Two load rollers sit in a rocking frame inside the leg of a pallet truck. Design the pin on which that frame rocks, ±4°.

Measured from the leg's centre plane along the pin: the leg is 127 wide, with a pocket of 90 for the frame. The walls either side of the pocket have 20.00 bores. The frame's two side plates lie between 35.5 and 43.4 from the centre, each with a plain bush of 20.02 bore. An M6 set screw comes down through one wall, 54.25 from the centre, to keep the pin still. It ends in a 4 mm flat.

The rollers can load the frame with 13.7 kN. Fork bars pass 4.5 mm from the leg's sides, so nothing may stand out. Floor dirt and water reach it. The pin goes in from the side and has to come out again in a depot. 300 a year.

The pin works in double shear, with half of 13.7 kN at each side. From the middle of a bush to the middle of a wall is 14.8 mm, so it bends with 101 N m. At 19.97 diameter that gives 130 MPa, which C45 carries without hardening.

It is turned from bar and blackened. The diameter of 19.97 gives 0.05 of running clearance in the bushes and 0.03 in the leg, so it slides in by hand.

At 126 long it sits 0.5 inside each face of the leg, clear of the passing fork bars. Chamfers of 1 mm lead it through the four bores.

The set screw presses on the floor of a groove, 17 in diameter and 6.5 wide, centred at 54.25. The groove holds the pin endways even if the screw loosens a little, and any burr stays below the running surface, so the pin can still be pulled out. It lies inside the wall, away from the highest bending.

The part in build123d (millimetres):

```python
"""Bogie pin."""

import math
from functools import cache
from build123d import *

SLIP = 0.03
LEG_W = 127
BOGIE_PIN = 20
POCKET = (90, 196)
PIN_SCREW_X = (POCKET[0] + LEG_W) / 4
PIN_GROOVE = (17, 6.5)


def outline(corners, plane=Plane.XY):
    """The face within corners (u, v) or (u, v, radius)."""
    spans = []
    for before, here, after in zip([corners[-1], *corners], corners, [*corners[1:], corners[0]]):
        p, r = Vector(*here[:2]), here[2] if len(here) > 2 else 0
        a, b = (Vector(*before[:2]) - p).normalized(), (Vector(*after[:2]) - p).normalized()
        half = math.radians(a.get_angle(b)) / 2
        spans.append((p + a * (r / math.tan(half)), p + (a + b).normalized() * (r / math.sin(half) - r), p + b * (r / math.tan(half))) if r else (p,))
    edges = []
    for span, after in zip(spans, [*spans[1:], spans[0]]):
        edges += [Edge.make_three_point_arc(*span)] if len(span) > 1 else []
        edges += [Edge.make_line(span[-1], after[0])] if (span[-1] - after[0]).length > 1e-6 else []
    return Face(Wire(edges)).moved(plane.location)


def about(middle, size):
    return middle - size / 2, middle + size / 2


def turn(profile, mode=Mode.ADD):
    revolve(outline(profile, Plane.XZ), Axis.Z, mode=mode)


@cache
def make_bogie_pin():
    r, h, root, (a, b) = (BOGIE_PIN - SLIP) / 2, LEG_W / 2 - 0.5, PIN_GROOVE[0] / 2, about(PIN_SCREW_X, PIN_GROOVE[1])
    with BuildPart() as pin:
        turn([(0, -h), (r - 1, -h), (r, 1 - h), (r, a), (root, a), (root, b), (r, b), (r, h - 1), (r - 1, h), (0, h)])
    return pin.part


result = make_bogie_pin()
```
